A cross beam hangs below each pair of frame arms, at right angles to them, and can be taken off by drawing a pin at each arm. You are asked for the piece that joins beam to pin. Two are used at each crossing, one on either side of the arm, 61 mm apart.

Take the pin's axis as zero. The pin is 14 mm in diameter and passes through the middle of the arm, a 60 mm square tube. The beam is also 60 mm square, up to 60.6 with its rolling tolerance, with 6 mm outer corners; its centre lies 61 mm below the pin. Keep below the arm's top face. Twice the rated load puts 1.23 kN on each piece. Arm and beam are steel, painted, outdoors. Annual quantity: 480.

The piece is a flat plate with a hole at the top and a saddle at the bottom. Cut by laser from 6 mm S355, it needs no other shaping, and it welds to the beam.

The saddle is 61.4 mm wide, so even the largest beam goes in. Its seat is 31 mm below the pin, which sets the beam's top 1 mm under the arm. The inner corners have a 5 mm radius, to sit close to the beam's rounded ones. Two legs, each 9.3 mm wide, reach down to the beam's mid-height and give long edges for the weld.

Over the pin the plate is rounded to 40 mm radius and ends 29.5 mm up, just under the arm's top. The hole is 14.25 mm. Bearing pressure there is 1,230/(14 × 6) = 15 MPa, so strength is not the issue.

The model, in FreeCAD:

```python
"""Hanger."""

import FreeCAD as App
import Part
from FreeCAD import Vector

TUBE = 60
TUBE_R = 6
PLATE_T, CENTRE_T, SOCKET_W = 6, 8, 61  # this plate; a plate in the middle of the frame; the gap between two hangers, also the beam's drop below the pin
FRAME_Z = 188
TUBE_Z = FRAME_Z + CENTRE_T + SOCKET_W / 2
BEAM_Z = TUBE_Z - SOCKET_W
HANGER_W, HANGER_TOP, SADDLE_W = 80, 29.5, TUBE + 1.4  # the saddle takes the largest tube of EN 10210
PIN_HOLE = 14.25


def upright_edges(shape, x, y):
    """The upright edges of shape at (-x, y) and (x, y)."""
    return [e for e in shape.Edges
            if abs(abs(e.CenterOfMass.x) - x) < 1e-3 and abs(e.CenterOfMass.y - y) < 1e-3]


side, notch, foot, seat = HANGER_W / 2, SADDLE_W / 2, BEAM_Z - TUBE_Z, BEAM_Z + TUBE / 2 - TUBE_Z
left, right = Vector(-side, HANGER_TOP - side, 0), Vector(side, HANGER_TOP - side, 0)
legs = Part.makePolygon([left, Vector(-side, foot, 0), Vector(-notch, foot, 0), Vector(-notch, seat, 0),
                         Vector(notch, seat, 0), Vector(notch, foot, 0), Vector(side, foot, 0), right])
crown = Part.Arc(right, Vector(0, HANGER_TOP, 0), left).toShape()
part = Part.Face(Part.Wire(legs.Edges + [crown])).extrude(Vector(0, 0, PLATE_T))
part = part.makeFillet(6, upright_edges(part, side, foot))
part = part.makeFillet(TUBE_R - 1, upright_edges(part, notch, seat))
part = part.cut(Part.makeCylinder(PIN_HOLE / 2, PLATE_T + 2, Vector(0, 0, -1)))

result = part
Part.show(result)
```
